- The job: close the front of a greased gearbox, hold the front output bush, steady four gear pins and hang the whole 600 g drive from a panel.
- Datum: X across, Y up, Z forward from the joint face. Output axis (0, 23.5).
- Base: 60 x 95 outline, top arch R65; M3 x 12 screws, heads 5.6 x 2.4, at X ±26, Y 4, 30.5, 85.5; 4 x 8 dowels at (21, 4), (-21, 85.5), half in each part.
- Pin tips at Z 7.5: 3 mm at (10.39, 82.49), (16.55, 69.92), (5.37, 57.78); 4 mm at (-11.10, 46.25). Gears and collars end at Z 4.2 to 4.3 and need 0.2 to 0.3 play.
- Pins of other ratios: spare seats, cast 3 deep, for 3 mm at (11.5, 73), (-13.3, 72), (-12.8, 66), (-6.2, 65.5), (-5.8, 58); for 4 mm at (11.10, 46.25).
- Bush: 12.03 body, 8 long, flange 16 x 2, thrust face Z 4.6; up to 340 N sideways.
- Panel at Z 15: four M5 at X ±20, Y 23.5 and 63.5, entering 5 to 6.
- Yearly need: 50,000; dusty rooms.

Four tall mounting bosses, a bush housing and inside ribs in one thin shell make this a die casting. A380 keeps the hanging mass low.

The bosses are 10 mm across and rise to Z 15, flush with the 16 mm output boss. Their M5 holes are 9.5 mm deep, deeper than the wall, so each boss continues inside to Z 4.6. That leaves 0.9 mm of metal and keeps the holes blind to grease and crumbs, provided that they end flat, as drawn. The point of a common 118° drill would run on 1.26 mm and break through, so they must be finished to depth with a flat-ended drill.

The base already fixes the pins. The cover's seats are therefore reamed 0.07 mm over them: the cover goes on freely, and a pin leans on it only under high load. The drilled ends of these seats must be flat too: the 4 mm pin's stops 1.0 mm under the front face, and a 118° point would run on 1.14 mm. Thrust pads at Z 4.5 give the gears their play.

The dowels are pressed into holes 0.02 mm under size, so they stay with the cover when it is lifted. Recesses 6 mm across and 2.5 deep sink the case screws' heads. The bush sits in a 12 mm bore, with its flange backed at Z 6.6 against thrust.

The model, in build123d:

```python
"""Cover."""

from collections import namedtuple
from functools import cache
from math import acos, atan2, copysign, cos, degrees, dist, radians, sin, tan
from build123d import *

Gear = namedtuple("Gear", "module teeth shift width")
MOTOR_PINION = Gear(0.5, 12, 0.3, 4)
WHEEL_1, PINION_1 = Gear(0.5, 37, -0.3, 3), Gear(0.5, 12, 0.3, 5)
WHEEL_2 = Gear(0.5, 44, -0.3, 2.5)
PINION_2 = Gear(0.5, 13, 0.3, 5.3)
WHEEL_3, PINION_3 = Gear(0.5, 53, -0.3, 3), Gear(0.6, 12, 0.3, 5)
WHEEL_4 = Gear(0.6, 55, -0.3, 3.5)
PINION_4 = Gear(0.75, 14, 0.25, 5.5)
OUTPUT_GEAR = Gear(0.75, 53, 0, 4.5)
MESHES = [(MOTOR_PINION, WHEEL_1), (PINION_1, WHEEL_2), (PINION_2, WHEEL_3), (PINION_3, WHEEL_4), (PINION_4, OUTPUT_GEAR)]
CENTRES = [pinion.module * ((pinion.teeth + wheel.teeth) / 2 + pinion.shift + wheel.shift) for pinion, wheel in MESHES]
PRESS = 0.02  # pins and dowels in reamed aluminium
PIN_SLIP = 0.07  # the gear pins enter the cover freely, and lean on it under peak load
LEAD_IN = 0.3
THREAD_LEAD = 0.2


def towards(point, length, angle):
    return point[0] + length * cos(radians(angle)), point[1] + length * sin(radians(angle))


def bearing(start, end):
    return degrees(atan2(end[1] - start[1], end[0] - start[0]))


def apex(start, reach, end, rest):
    """The point that lies reach from start and rest from end, left of the line between them."""
    span = dist(start, end)
    return towards(start, reach, bearing(start, end) + degrees(acos((reach**2 + span**2 - rest**2) / (2 * reach * span))))


def both_sides(*points):
    return [(side * x, y) for x, y in points for side in (1, -1)]


MOTOR_AT, OUTPUT_AT = (0, 76), (0, 23.5)
PIN_1_ANGLE, PIN_3_ANGLE, PIN_4_ANGLE = 32, 35, 116
PIN_1 = towards(MOTOR_AT, CENTRES[0], PIN_1_ANGLE)
PIN_4 = towards(OUTPUT_AT, CENTRES[4], PIN_4_ANGLE)
PIN_3 = towards(PIN_4, CENTRES[3], PIN_3_ANGLE)
PIN_2 = apex(PIN_1, CENTRES[1], PIN_3, CENTRES[2])
THIN_PINS = [PIN_1, PIN_2, PIN_3]
THIN_PIN, THICK_PIN, PIN_TIP = 3, 4, 7.5
SPARE_A, SPARE_B, SPARE_C, SPARE_D, SPARE_E = (11.5, 73), (-13.3, 72), (-12.8, 66), (-6.2, 65.5), (-5.8, 58)
THIN_SPARES = [SPARE_A, SPARE_B, SPARE_C, SPARE_D, SPARE_E]
THICK_SPARE = (-PIN_4[0], PIN_4[1])
LINKED_SEATS = [(SPARE_A, PIN_2), (SPARE_B, SPARE_C), (SPARE_C, SPARE_D)]
SPARE_DEPTH = 3
WIDTH, HEIGHT, ARCH_R, CORNER_R = 60, 95, 65, 1.5
HALF, WALL = 8, 1.8
FLOOR = HALF - WALL
RIB_TOP, RIB_WIDTH = 5.4, 2
RECESS_FLOOR = 7.6
COVER_PAD = 4.5
THIN_BOSS, THICK_BOSS, PAD_MARGIN = 7.5, 9, 0.9
WHEEL_ROOM = 0.6
OUTER_DRAFT, BOSS_DRAFT, INNER_DRAFT, LOW_DRAFT = 1.5, 2, 3, 5
CAST_R = 0.8  # inside corners
ROOM_R, WEB_R, ROOT_R = 1.5, 0.7, 0.5
EDGE_R = 0.4
SCREW_X, SCREW_ROWS = 26, (4, 30.5, 85.5)
CASE_SCREWS = both_sides(*[(SCREW_X, y) for y in SCREW_ROWS])
LUG_R = 4
CASE_CLEAR = 3.4
HEAD_RECESS, HEAD_DEPTH = 6, 2.5
DOWEL_X, DOWEL, DOWEL_LENGTH = 21, 4, 8  # ISO 2338, length
DOWELS = [(DOWEL_X, SCREW_ROWS[0]), (-DOWEL_X, SCREW_ROWS[2])]
REAM_STOCK, PILOT_PAST = 0.2, 0.5  # the drill runs ahead of the reamer
PIN_ROOM = 0.5  # past each pin's tip, for the tolerance of its length
COVER_SEAT_DEPTH = PIN_TIP + PIN_ROOM - COVER_PAD
DOWEL_SEAT_DEPTH = DOWEL_LENGTH / 2 - LEAD_IN
BOSS, BOSS_TOP, MOUNT_PITCH = 10, 15, 40
MOUNT_THREAD, MOUNT_LEAD, MOUNT_CORE = 5, 0.8, 4.2  # ISO metric M5
MOUNT_FULL_THREAD = 6.7  # for screws that enter 5 to 6
MOUNT_TAP_DEPTH = MOUNT_FULL_THREAD + 2 * MOUNT_LEAD  # with the 2 pitches of a bottoming tap's lead
MOUNT_HOLE_DEPTH = MOUNT_TAP_DEPTH + 1.5 * MOUNT_LEAD
MOUNT_BACKING, MOUNT_CAP = 8.5, 4.6  # the cover's bosses go on inside to this level, which keeps their holes blind
FRONT_MOUNTS = both_sides(*[(MOUNT_PITCH / 2, OUTPUT_AT[1] + rise) for rise in (0, MOUNT_PITCH)])
OUTPUT_BOSS = 16
HUB, FLANGE_ROOM = 20, 16.5
PANEL_TOP, PANEL_END, PANEL_R = 9.5, SCREW_ROWS[2], 5
SIDE_RIB_ANGLE = 30
GEAR_BACK = -4.7
GEAR_FRONT = GEAR_BACK + OUTPUT_GEAR.width
SPACER_LENGTH = 3.5
WASHER_THICK = 1
END_PLAY = 0.3  # set to 0.1 ... 0.4 by the thickness of the washer
BUSH = 12
FLANGE_THICK = 2
FRONT_THRUST = GEAR_FRONT + SPACER_LENGTH + WASHER_THICK + END_PLAY
FRONT_BUSH_SEAT = FRONT_THRUST + FLANGE_THICK
BOTTOM = (Align.CENTER, Align.CENTER, Align.MIN)
TOP = (Align.CENTER, Align.CENTER, Align.MAX)


def level(z):
    return Plane.XY.offset(z)


def tip_radius(gear):
    return gear.module * (gear.teeth / 2 + 1 + gear.shift)


def drafted(outline, start, end, angle, edge=0, true_at=None):
    """The outline, extruded from level start to level end. It narrows by the angle, keeps its size at start or at true_at, and its far edge is rounded."""
    way = Vector(0, 0, end - start).normalized()
    neutral = Plane((0, 0, start if true_at is None else true_at), z_dir=way)
    solids = []
    for face in outline.faces():
        with BuildPart() as body:
            extrude(face.moved(Location((0, 0, start))), amount=abs(end - start), dir=way)
            draft([f for f in body.faces() if abs(f.normal_at().Z) < 0.5], neutral, angle)
            if edge:
                fillet(body.edges().group_by(Axis((0, 0, 0), way))[-1], edge)
        solids.append(body.solid())
    return Part(solids)


def bars(pairs, width):
    """Round-ended bars from point to point."""
    with BuildSketch() as plan:
        for start, end in pairs:
            SlotCenterPoint(((start[0] + end[0]) / 2, (start[1] + end[1]) / 2), end, width)
    return plan.sketch


def discs(points, diameter):
    with BuildSketch() as plan:
        with Locations(*points):
            Circle(diameter / 2)
    return plan.sketch


def arched(inset=0):
    """The case's outline, inset from its outside."""
    with BuildSketch() as plan:
        with Locations((0, inset)):
            Rectangle(WIDTH - 2 * inset, HEIGHT, align=(Align.CENTER, Align.MIN))
        with Locations((0, HEIGHT - ARCH_R)):
            Circle(ARCH_R - inset, mode=Mode.INTERSECT)
    return plan.sketch


def case_outline():
    with BuildSketch() as plan:
        add(arched())
        fillet(plan.vertices(), CORNER_R)
    return plan.sketch


def corners(plan):
    """The vertices at which an outline has a kink."""
    ends = [(edge.position_at(t), edge.tangent_at(t)) for edge in plan.edges() for t in (0, 1)]
    found = []
    for vertex in plan.vertices():
        first, second = (way for at, way in ends if dist(at, vertex) < 1e-4)
        if abs(first.dot(second)) < 0.9999:
            found.append(vertex)
    return found


@cache
def gear_room():
    """The inside of both halves at the joint face: eased round three wheels, less the lugs of screws and dowels."""
    with BuildSketch() as plan:
        add(arched(WALL))
        for at, wheel in ((PIN_1, WHEEL_1), (PIN_2, WHEEL_2), (PIN_4, WHEEL_4)):
            add(discs([at], 2 * (tip_radius(wheel) + WHEEL_ROOM)))
        for x, y in CASE_SCREWS + DOWELS:
            outward = copysign(LUG_R, x)
            if y == SCREW_ROWS[1]:
                add(bars([((x, y), (x + outward, y))], 2 * LUG_R), mode=Mode.SUBTRACT)
            else:
                with Locations((x + 2 * outward, y + 2 * copysign(LUG_R, y - SCREW_ROWS[1]))):
                    RectangleRounded(6 * LUG_R, 6 * LUG_R, LUG_R, mode=Mode.SUBTRACT)
        fillet(corners(plan), ROOM_R)
    return plan.sketch


def web_plan(nodes, spokes):
    """Pin bosses, output hub and the ribs between them and the walls."""
    ribs = [(PIN_4, THICK_SPARE), (PIN_3, THICK_SPARE), (SPARE_E, PIN_4), (SPARE_E, PIN_3)]
    ribs += [(MOTOR_AT, end) for end in spokes]
    ribs += [(OUTPUT_AT, end) for end in [(0, PIN_4[1]), (0, WALL), *both_sides((SCREW_X, SCREW_ROWS[0]))]]
    for at in (PIN_4, THICK_SPARE):
        lug, wall = copysign(SCREW_X, at[0]), copysign(WIDTH / 2 - WALL, at[0])
        ribs += [(at, (lug, SCREW_ROWS[1])), (at, (wall, at[1] + abs(wall - at[0]) * tan(radians(SIDE_RIB_ANGLE))))]
    with BuildSketch() as plan:
        add(bars(ribs, RIB_WIDTH))
        add(bars(LINKED_SEATS, THIN_BOSS))
        add(bars([(SPARE_D, SPARE_E)], THIN_BOSS - RIB_WIDTH))
        add(discs([PIN_1, PIN_3, SPARE_E], THIN_BOSS))
        add(discs([PIN_4, THICK_SPARE], THICK_BOSS))
        add(discs([OUTPUT_AT], HUB))
        add(nodes)
        fillet(corners(plan), WEB_R)
    return plan.sketch


def ribbed_floor(web, floor, top):
    """A floor at that level, with the web standing on it on rounded roots."""
    with BuildPart() as ribbed:
        with BuildSketch(level(floor)):
            with Locations((0, HEIGHT / 2)):
                Rectangle(2 * WIDTH, 2 * HEIGHT)
        extrude(amount=copysign(WALL, floor))
        add(drafted(web, floor, top, INNER_DRAFT, 0, top))
        roots = ribbed.faces().filter_by_position(Axis.Z, floor - 0.01, floor + 0.01).filter_by(Plane.XY).edges()
        fillet([edge for edge in roots if edge.length < WIDTH], ROOT_R)
    return ribbed.part


def pad_plan():
    """The thrust pads round the pin seats."""
    with BuildSketch() as plan:
        add(bars(LINKED_SEATS, THIN_BOSS - 2 * PAD_MARGIN))
        add(discs([PIN_1, PIN_3, SPARE_E], THIN_BOSS - 2 * PAD_MARGIN))
        add(discs([PIN_4, THICK_SPARE], THICK_BOSS - 2 * PAD_MARGIN))
    return plan.sketch


def mouths(points, z, way):
    """Places for holes that open at level z, toward +Z or -Z."""
    return [Plane((x, y, z), x_dir=(1, 0, 0), z_dir=(0, 0, way)) for x, y in points]


def blind_seat(diameter, pilot, depth):
    """A reamed blind hole below Z = 0, with its lead-in and the drilled end."""
    with BuildPart() as seat:
        Cone(diameter / 2, diameter / 2 + LEAD_IN, LEAD_IN, align=TOP)
        Cylinder(diameter / 2, depth, align=TOP)
        Cylinder(pilot / 2, depth + PILOT_PAST, align=TOP)
    return seat.part


def mount_hole():
    """A blind M5 hole below Z = 0."""
    with BuildPart() as hole:
        Cone(MOUNT_THREAD / 2, MOUNT_THREAD / 2 + THREAD_LEAD, THREAD_LEAD, align=TOP)
        Cylinder(MOUNT_THREAD / 2, MOUNT_TAP_DEPTH, align=TOP)
        Cylinder(MOUNT_CORE / 2, MOUNT_HOLE_DEPTH, align=TOP)
    return hole.part


@cache
def cover_casting():
    """The cover before its holes are cut."""
    side, foot = MOUNT_PITCH / 2, OUTPUT_AT[1]
    with BuildSketch() as panel:
        with BuildLine():
            Polyline((-side, PANEL_END), (-side, foot - BOSS / 2), (0, foot - OUTPUT_BOSS / 2), (side, foot - BOSS / 2), (side, PANEL_END), close=True)
        make_face()
        fillet(panel.vertices().group_by(Axis.Y)[-1], PANEL_R)
    with BuildSketch() as recess:
        with Locations((0, foot)):
            RectangleRounded(MOUNT_PITCH - 2 * WALL, PANEL_END - WALL - foot, PANEL_R - WALL, align=(Align.CENTER, Align.MIN))
        add(discs(FRONT_MOUNTS, BOSS), mode=Mode.SUBTRACT)
        add(bars([(at, (copysign(side, at[0]), at[1])) for at in (SPARE_B, SPARE_C)], THIN_BOSS), mode=Mode.SUBTRACT)
        fillet(corners(recess), ROOM_R)
    web = web_plan(discs([MOTOR_AT], THIN_BOSS) + discs(FRONT_MOUNTS, MOUNT_BACKING), [PIN_1, PIN_3, SPARE_A, SPARE_B])
    with BuildPart() as cover:
        add(drafted(case_outline(), 0, HALF, OUTER_DRAFT, EDGE_R))
        add(drafted(panel.sketch, HALF, PANEL_TOP, LOW_DRAFT))
        add(drafted(discs(FRONT_MOUNTS, BOSS), HALF, BOSS_TOP, BOSS_DRAFT, EDGE_R, BOSS_TOP))
        add(drafted(discs([OUTPUT_AT], OUTPUT_BOSS), HALF, BOSS_TOP, BOSS_DRAFT, EDGE_R, BOSS_TOP))
        # The inside: gear room, recess behind the panel, thrust pads, blind ends of the M5 holes, and spare seats for the pins of other ratios
        add(drafted(gear_room(), 0, FLOOR, INNER_DRAFT, CAST_R) - ribbed_floor(web, FLOOR, RIB_TOP), mode=Mode.SUBTRACT)
        add(drafted(recess.sketch, RIB_TOP, RECESS_FLOOR, LOW_DRAFT, ROOT_R) - ribbed_floor(web, RECESS_FLOOR, RIB_TOP), mode=Mode.SUBTRACT)
        add(drafted(pad_plan(), RIB_TOP, COVER_PAD, LOW_DRAFT))
        add(drafted(discs(FRONT_MOUNTS, MOUNT_BACKING - 2 * PAD_MARGIN), RIB_TOP, MOUNT_CAP, LOW_DRAFT))
        add(drafted(discs(THIN_SPARES, THIN_PIN), COVER_PAD, COVER_PAD + SPARE_DEPTH, INNER_DRAFT), mode=Mode.SUBTRACT)
        add(drafted(discs([THICK_SPARE], THICK_PIN), COVER_PAD, COVER_PAD + SPARE_DEPTH, INNER_DRAFT), mode=Mode.SUBTRACT)
    return cover.part


with BuildPart() as cover:
    add(cover_casting())
    with Locations(*mouths(THIN_PINS, COVER_PAD, -1)):
        add(blind_seat(THIN_PIN + PIN_SLIP, THIN_PIN - REAM_STOCK, COVER_SEAT_DEPTH), mode=Mode.SUBTRACT)
    with Locations(*mouths([PIN_4], COVER_PAD, -1)):
        add(blind_seat(THICK_PIN + PIN_SLIP, THICK_PIN - REAM_STOCK, COVER_SEAT_DEPTH), mode=Mode.SUBTRACT)
    with Locations(*mouths(DOWELS, 0, -1)):
        add(blind_seat(DOWEL - PRESS, DOWEL - REAM_STOCK, DOWEL_SEAT_DEPTH), mode=Mode.SUBTRACT)
    with Locations(*mouths([OUTPUT_AT], FRONT_BUSH_SEAT, -1)):
        Cylinder(FLANGE_ROOM / 2, HALF, align=BOTTOM, mode=Mode.SUBTRACT)
        CounterSinkHole(BUSH / 2, BUSH / 2 + LEAD_IN, BOSS_TOP, 90)
    with Locations(*mouths(CASE_SCREWS, HALF, 1)):
        CounterBoreHole(CASE_CLEAR / 2, HEAD_RECESS / 2, HEAD_DEPTH, HALF)
    with Locations(*mouths(FRONT_MOUNTS, BOSS_TOP, 1)):
        add(mount_hole(), mode=Mode.SUBTRACT)

result = cover.part
```
